Design the top cover of a 46 g folding quadcopter, 200,000 a year, which must survive 1.2 m falls; sizes are in mm from the craft's centre at ground level, y toward the tail. It meets the lower body, about 40 wide from y -41 to 36, at z 13.5 and takes 1.4 x 5 screws into hollow 3.5 posts at x ±23.9, y ±24.4, topped at z 15.9, while the arms' rings press up against it at z 15.3. It must also:
let the arms fold 127° from open, 36° off the cross axis, and let in each arm's two 0.6 motor leads at about y ±21.5, z 16;
work a switch at (0, 4.3), top z 17.8, stroke 0.25;
hold a 5 square foam pad at (-7.3, 4.2), top z 18.3;
cover lamp necks of 4.8, with oval faces 7.2 wide and 5.5 high, at (±10.85, -39.7, 13), turned 16.5° outward;
keep a battery, top z 13.25, level;
and click every 30° into a camera's grooved hubs at x ±5.7, axis y -32, z 8, stopping its 7 long tab upright.

The cover has to be light, stiff and springy in places, so it is one ABS moulding with walls of about 1 mm, made in a straight pull.

Each lug has a 5 mm boss that the arm bears on. The screw clamps a 0.9 mm web onto the post's top and leaves the arm free.

A keyhole slot cuts the power button out of the roof. Its stem ends 0.3 mm above the switch, so it moves 0.55 mm to the end of the stroke. On a tongue about 1 mm thick, with the finger 8 mm from its root, that is about 1 % strain.

Two fingers hang from the roof for the camera. Each is moulded 0.15 mm too far inward, so they sit bent and take up play. A braced web between them stops the tab.

A ring carries the foam, and a rib along the tail ends 0.25 mm above the battery. Rounded notches and oval brows fit over the lamps.

The part in build123d (millimetres):

```python
"""Upper shell."""

import functools
import math
from build123d import *

PIVOT_X, PIVOT_Y = 23.9, 24.4
ARM_ANGLE = 36  # open arm, from the cross axis
CAMERA_Y = -32
CAMERA_Z = 8
WALL = 1
DRAFT, ROUND_DRAFT = 0.6, 1
COVE = 0.55
SEAM = 13.5
NOSE_Y, TAIL_Y = -41.1, 35.9
FRONT = [(5.9, NOSE_Y, 8), (15, -38.4, 3), (19.1, -32.2, 6), (17.8, -10.6, 1.5), (15.7, -8.2, 0.5)]
REAR = [(20.3, 13.1, 1.5), (16.5, 33.4, 3.4), (0, TAIL_Y, 60)]
WAIST_Y = 0.9
HULL = [*FRONT, (13.9, WAIST_Y, 0.5), *REAR]
CANOPY = [*FRONT, (9.1, 25, 3.6), (0, 26.1, 30)]
CANOPY_SPINE = [(-43, 19.5), (-30, 22.3), (-16, 23.7), (-2, 23.7), (13, 23), (28, 22.1)]
CANOPY_CROWN, CANOPY_EDGE = 47, 1
DECK = [(11.8, -3.1, 1.5), *REAR]
DECK_SPINE = [(-5, 21.8), (9, 21.3), (23, 20.5), (37, 19.4)]
DECK_CROWN, DECK_EDGE = 125, 0.6
PANEL = [(9.3, 7, 0.5), (15.4, 17.6, 0.6), (13.1, 29.6, 2.6), (0, 31.1, 50)]
PANEL_DEPTH = 0.5
UPPER_LEAN = 3
TAIL_SLOTS = [(6.9, 32.3), (8.7, 31.3), (10.4, 32)]  # x, front end
TAIL_SLOT_W, TAIL_SLOT_FLOOR = 0.9, 17.6
BUTTON_Y, BUTTON_R, BUTTON_NECK, BUTTON_ROOT, BUTTON_SLOT = 6.1, 4.1, 2.85, 14.2, 0.55
SIGN_R, SIGN_W, SIGN_DEPTH = 3.05, 0.45, 0.2
SWITCH_Y, STEM_D, STEM_GAP = 4.3, 1.6, 0.3  # the stem stands toward the tongue's free end, clear of the switch
RIB = 1.25
LUG_R, LUG_TOP_R, LUG_BACK = 5, 3.85, 13
LUG_BOTTOM, LUG_SHOULDER, LUG_TOP = 15.4, 17, 18.4
RECESS_D, RECESS_FLOOR, RECESS_EDGE = 3.1, 16.8, 0.25
POST_D = 3.5
POST_TOP = 15.9
BOSS_D = 5
STOP_END = 2.6  # the upper shell's wall beside the open arm ends this far past the pivot
WIRE_Y, WIRE_NOTCH = 21.15, 6.5  # the motor leads enter the body here
ARM_TOP = 15.3
ROOT_R, ARM_TAPER = 3.85, 3.4
EYE_X, EYE_Y, EYE_Z, EYE_ANGLE = 10.85, -39.7, 13, 16.5
EYE_W, EYE_H, EYE_T, BROW = 7.2, 5.5, 0.8, 0.55
EYE_NECK = 4.8
EYE_DEPTH = 3.3
BARREL_R = 5.7
TRUNNION_D = 2.4
CLICK_X = 5.7
CLICK_DEPTH = 0.3
CLICK_PRELOAD = 0.15
STOP_TAB_T = 1.2
BOARD_Z, BOARD_T = 14.5, 0.8
BOARD_TOP = BOARD_Z + BOARD_T
BOARD_REAR = 21.5
SWITCH_H = 2.5
BAROMETER = (-7.3, 4.2)
FOAM_W = 5
FOAM_T = 3
SCREW_CLEAR = 1.6
ON_BASE = (Align.CENTER, Align.CENTER, Align.MIN)
FROM_TOP = (Align.CENTER, Align.CENTER, Align.MAX)
ARM_PLACE = Location((PIVOT_X, PIVOT_Y, 0), (0, 0, ARM_ANGLE))  # the rear left pivot, x along its open arm
EYE_PLANE = Plane((EYE_X, EYE_Y, EYE_Z), x_dir=Vector(1, 0, 0).rotate(Axis.Z, EYE_ANGLE), z_dir=Vector(0, -1, 0).rotate(Axis.Z, EYE_ANGLE))


def tan(degrees):
    return math.tan(math.radians(degrees))


def both_sides(shape):
    return [shape, shape.mirror(Plane.YZ)]


def four_corners(shape):
    return [*both_sides(shape), *both_sides(shape.mirror(Plane.XZ))]


def outline(half, z, inset=0.0, least=0.3):
    """The symmetric outline with round corners at height z, set in all round; no corner's radius falls under least."""
    corners = [*half, *[(-x, y, r) for x, y, r in reversed(half) if x]]
    points, arcs = [Vector(x, y) for x, y, _ in corners], []
    for k, point in enumerate(points):
        arrive, leave = (point - points[k - 1]).normalized(), (points[(k + 1) % len(points)] - point).normalized()
        turn = math.atan2(arrive.cross(leave).Z, arrive.dot(leave))
        inward = (arrive + leave).normalized().rotate(Axis.Z, 90)
        apex = point + inward * (inset / math.cos(turn / 2))
        radius = math.copysign(max(corners[k][2] - math.copysign(1, turn) * inset, least), turn)
        run = radius * math.tan(turn / 2)
        arcs.append((apex - arrive * run, apex + inward * (radius / math.cos(turn / 2) - radius), apex + leave * run))
    with BuildSketch(Plane.XY.offset(z)) as plan:
        with BuildLine():
            for k, arc in enumerate(arcs):
                Line(arcs[k - 1][2], arc[0])
                ThreePointArc(*arc)
        make_face()
    return plan.sketch


def pad(x0, x1, y0, y1, z0, z1, draft=DRAFT):
    """A rib or a pocket: a rectangle at z0 that narrows toward z1 by its draft."""
    with BuildPart() as block:
        for z, less in ((z0, 0), (z1, 2 * abs(z1 - z0) * tan(draft))):
            with BuildSketch(Plane.XY.offset(z)):
                with Locations(((x0 + x1) / 2, (y0 + y1) / 2)):
                    Rectangle(abs(x1 - x0) - less, abs(y1 - y0) - less)
        loft(ruled=True)
    return block.part


def pin(x, y, d, z0, z1, draft=ROUND_DRAFT):
    """A boss or a cored hole: d across at z1, wider toward z0 by its draft."""
    with BuildPart() as cone:
        with Locations(Plane((x, y, z0), z_dir=(0, 0, z1 - z0))):
            Cone(d / 2 + abs(z1 - z0) * tan(draft), d / 2, abs(z1 - z0), align=ON_BASE)
    return cone.part


@functools.cache
def crown(deck, drop):
    """All that lies under the domed roof of the canopy or the deck, lowered by drop."""
    spine, radius = (DECK_SPINE, DECK_CROWN) if deck else (CANOPY_SPINE, CANOPY_CROWN)
    reach = 23
    sag = radius - math.sqrt(radius**2 - reach**2)
    with BuildPart() as roof:
        for y, z in spine:
            with BuildSketch(Plane.XZ.offset(-y)):
                with BuildLine():
                    arc = ThreePointArc((-reach, z - drop - sag), (0, z - drop), (reach, z - drop - sag))
                    Polyline(arc @ 1, (reach, 5), (-reach, 5), arc @ 0)
                make_face()
        loft()
    return roof.part


@functools.cache
def hood(deck, wall=0.0):
    """The canopy or the rear deck as a solid; with a wall, the room under it, rounded between roof and sides."""
    with BuildPart() as solid:
        loft([outline(DECK if deck else CANOPY, z, wall + (z - SEAM) * tan(UPPER_LEAN), 0.3 + wall / 2) for z in (SEAM - bool(wall), 25)], ruled=True)
        add(crown(deck, wall * (1.4 if deck else 1.05)), mode=Mode.INTERSECT)
        fillet(solid.faces().sort_by(Axis.Z)[-1].edges(), COVE if wall else DECK_EDGE if deck else CANOPY_EDGE)
    return solid.part


def lug_plan(z, radius, root=None, back=LUG_BACK):
    """A lug's outline at the rear left pivot: a round end, and sides that run into the body."""
    root = root or radius
    with BuildSketch(Plane(ARM_PLACE).offset(z)) as plan:
        with BuildLine():
            end = ThreePointArc((0, -radius), (radius, 0), (0, radius))
            Polyline(end @ 1, (-back, root), (-back, -root), end @ 0)
        make_face()
    return plan.sketch


def flank(along):
    """Half the width of the arm's beam at its lower edge."""
    return ROOT_R - along * tan(ARM_TAPER)


def stop_plan(z, end):
    """Where the wall stands that the open arm leans on."""
    with BuildSketch(Plane(ARM_PLACE).offset(z)) as plan:
        Polygon((-LUG_BACK, ROOT_R + 0.1), (0.4, ROOT_R + 0.1), (end - 0.6, flank(end - 0.6)), (end, flank(end)), (end, 6), (-LUG_BACK, 6), align=None)
    return plan.sketch


def upright_wall(z, lean=DRAFT):
    """Under a lug the body's wall stands nearly upright from the seam to z, so that the mould can leave."""
    with BuildPart() as wall:
        past = SEAM + math.copysign(1, SEAM - z)
        loft([outline(HULL, past, tan(lean) - 0.03), outline(HULL, z, -0.03 - abs(z - SEAM) * tan(lean))], ruled=True)
    return wall.part


def upper_lug_skin(inset=0.0):
    with BuildPart() as skin:
        loft([lug_plan(SEAM, LUG_R + 0.05 - inset), lug_plan(LUG_SHOULDER, LUG_R - 0.05 - inset), lug_plan(LUG_TOP - 20 * inset, LUG_TOP_R, LUG_R - 0.35)], ruled=True)
    return skin.part


def upper_lug():
    with BuildPart() as hollow:
        extrude(lug_plan(LUG_BOTTOM, LUG_R + 1), amount=SEAM - 0.5 - LUG_BOTTOM)
        extrude(stop_plan(SEAM - 1, STOP_END), amount=4, mode=Mode.SUBTRACT)
        # cored out from below; the motor leads run round the boss
        loft([lug_plan(LUG_BOTTOM - 0.1, LUG_R - WALL - 0.05), lug_plan(LUG_SHOULDER - 0.2, LUG_R - WALL - 0.1), lug_plan(LUG_TOP - WALL, LUG_TOP_R - 0.4)], ruled=True)
        add(upright_wall(LUG_TOP), mode=Mode.SUBTRACT)
    with BuildPart() as lug:
        add(upper_lug_skin())
        add(hollow.part, mode=Mode.SUBTRACT)
        add(pin(PIVOT_X, PIVOT_Y, BOSS_D, LUG_TOP - 0.6, ARM_TOP))  # the detent presses the arm up against it
        add(pin(PIVOT_X, PIVOT_Y, POST_D + 0.1, ARM_TOP - 0.1, POST_TOP, 10), mode=Mode.SUBTRACT)  # the post's pilot
        add(pin(PIVOT_X, PIVOT_Y, RECESS_D - 0.1, LUG_TOP + 0.1, RECESS_FLOOR, 2), mode=Mode.SUBTRACT)
        with Locations((PIVOT_X, PIVOT_Y, LUG_TOP)):
            Hole(SCREW_CLEAR / 2)
            Cone(RECESS_D / 2 - RECESS_EDGE, RECESS_D / 2 + RECESS_EDGE, 2 * RECESS_EDGE, align=FROM_TOP, mode=Mode.SUBTRACT)
    return lug.part


def button_slot():
    """The keyhole slot that leaves the power button on its tongue."""
    with BuildSketch(Plane.XY.offset(21)) as slot:
        for more, mode in ((BUTTON_SLOT, Mode.ADD), (0, Mode.SUBTRACT)):
            with Locations((0, BUTTON_Y)):
                Circle(BUTTON_R + more, mode=mode)
                Rectangle(2 * (BUTTON_NECK + more), BUTTON_ROOT - BUTTON_Y, align=(Align.CENTER, Align.MIN), mode=mode)
        with Locations(*[(side * (BUTTON_NECK + BUTTON_SLOT / 2), BUTTON_ROOT) for side in (1, -1)]):
            Circle(BUTTON_SLOT / 2)
    return slot.sketch


def tail_slots():
    with BuildSketch(Plane.XY.offset(TAIL_SLOT_FLOOR)) as slots:
        with Locations(*[(side * x, y + 2.5) for x, y in TAIL_SLOTS for side in (1, -1)]):
            SlotOverall(5, TAIL_SLOT_W, rotation=90)
    return slots.sketch


def sunk(plan, deck, depth):
    """What a sketch takes from a domed roof when it is sunk into it by depth."""
    with BuildPart() as cut:
        extrude(plan, amount=7)
        add(crown(deck, depth), mode=Mode.SUBTRACT)
    return cut.part


def power_sign():
    with BuildSketch(Plane.XY.offset(21)) as sign:
        with BuildLine():
            ring = CenterArc((0, BUTTON_Y), SIGN_R, -34, 248)
        SlotArc(ring, SIGN_W)
        with Locations((0, BUTTON_Y - 2)):
            SlotCenterToCenter(1.7, SIGN_W, rotation=90)
    return sign.sketch


def eye_seat(z0, z1):
    """The notch for an eye's neck, open toward the other shell from z0 to z1 about its axis."""
    with BuildPart() as notch:
        with BuildSketch(EYE_PLANE.offset(1)):
            Circle(EYE_NECK / 2 + 0.05)
            if z1 > z0:
                with Locations((0, z0)):
                    Rectangle(EYE_NECK + 0.1, z1 - z0, align=(Align.CENTER, Align.MIN))
        extrude(amount=-EYE_DEPTH - 1.2)
    return notch.part


def brow():
    """The oval hood of the upper shell that an eye sits in."""
    with BuildPart() as oval:
        with BuildSketch(EYE_PLANE.offset(-0.9)):
            Ellipse(EYE_W / 2 + BROW + 0.2, EYE_H / 2 + BROW + 0.4)
        with BuildSketch(EYE_PLANE.offset(EYE_T - 0.15)):
            Ellipse(EYE_W / 2 + BROW - 0.1, EYE_H / 2 + BROW - 0.1)
        loft(ruled=True)
        with BuildSketch(EYE_PLANE):
            Ellipse(EYE_W / 2 + 0.05, EYE_H / 2 + 0.05)
        extrude(amount=EYE_T, mode=Mode.SUBTRACT)
        split(bisect_by=Plane.XY.offset(SEAM))
    return oval.part


def deck_with_panel():
    with BuildPart() as deck:
        add(hood(True))
        add(sunk(outline(PANEL, 17), True, PANEL_DEPTH), mode=Mode.SUBTRACT)
    return deck.part


def camera_yoke():
    """Two spring fingers that keep the camera's pins down and click into its hubs, and the braced web between them that ends the tilt."""
    face, web = CLICK_X - CLICK_PRELOAD, CLICK_X - 1.7
    inner, tip, stop = face - 0.1, CAMERA_Z + TRUNNION_D / 2 + 0.06, CAMERA_Y - STOP_TAB_T / 2 + 0.09
    with BuildPart() as yoke:
        add(both_sides(pad(inner, inner + 1.35, CAMERA_Y - TRUNNION_D / 2, CAMERA_Y + TRUNNION_D / 2, 23, tip)))
        for z, reach in ((tip, CLICK_DEPTH), (23, CLICK_DEPTH + 0.19)):
            with BuildSketch(Plane.XY.offset(z)):
                Polygon((face - reach, CAMERA_Y), (face + 0.2, CAMERA_Y - reach - 0.2), (face + 0.2, CAMERA_Y + reach + 0.2), align=None)
        add(loft(ruled=True).mirror(Plane.YZ))
        add(pad(-web, web, stop - 1.2, stop, 23, CAMERA_Z + BARREL_R + 0.75))
        add(pad(-RIB / 2, RIB / 2, stop - 3, stop - 0.6, 23, CAMERA_Z + BARREL_R + 2))
        add(crown(False, WALL / 2), mode=Mode.INTERSECT)
    return yoke.part


def bay_rail():
    """A rib from the tail to the flight board keeps the battery level as it goes in."""
    with BuildPart() as rail:
        add(pad(-0.55, 0.55, BOARD_REAR + 0.6, TAIL_Y, 23, SEAM))
        add(hood(False, WALL / 2) + hood(True, WALL / 2), mode=Mode.INTERSECT)
    return rail.part


def foam_seat():
    """The ring that the barometer's foam is stuck to."""
    with BuildPart() as ring:
        add(pin(*BAROMETER, FOAM_W - 0.2, 23, BOARD_TOP + FOAM_T))
        add(pin(*BAROMETER, FOAM_W - 2.2, BOARD_TOP + FOAM_T, 23), mode=Mode.SUBTRACT)
        add(crown(False, WALL / 2), mode=Mode.INTERSECT)
    return ring.part


with BuildPart() as shell:
    add([deck_with_panel(), hood(False), *four_corners(upper_lug()), *both_sides(brow())])
    add([hood(False, WALL), hood(True, WALL)], mode=Mode.SUBTRACT)
    add(four_corners(pad(15, PIVOT_X - 3, WIRE_Y - WIRE_NOTCH / 2, WIRE_Y + WIRE_NOTCH / 2, SEAM - 0.5, LUG_TOP - WALL - 0.1)), mode=Mode.SUBTRACT)
    add(both_sides(eye_seat(0, 0)), mode=Mode.SUBTRACT)
    add([camera_yoke(), bay_rail(), foam_seat()])
    add(pin(0, SWITCH_Y, STEM_D, 22.7, BOARD_TOP + SWITCH_H + STEM_GAP))
    extrude(button_slot(), amount=4, mode=Mode.SUBTRACT)
    add(sunk(power_sign(), False, SIGN_DEPTH), mode=Mode.SUBTRACT)
    extrude(tail_slots(), amount=3, mode=Mode.SUBTRACT)

result = shell.part
```
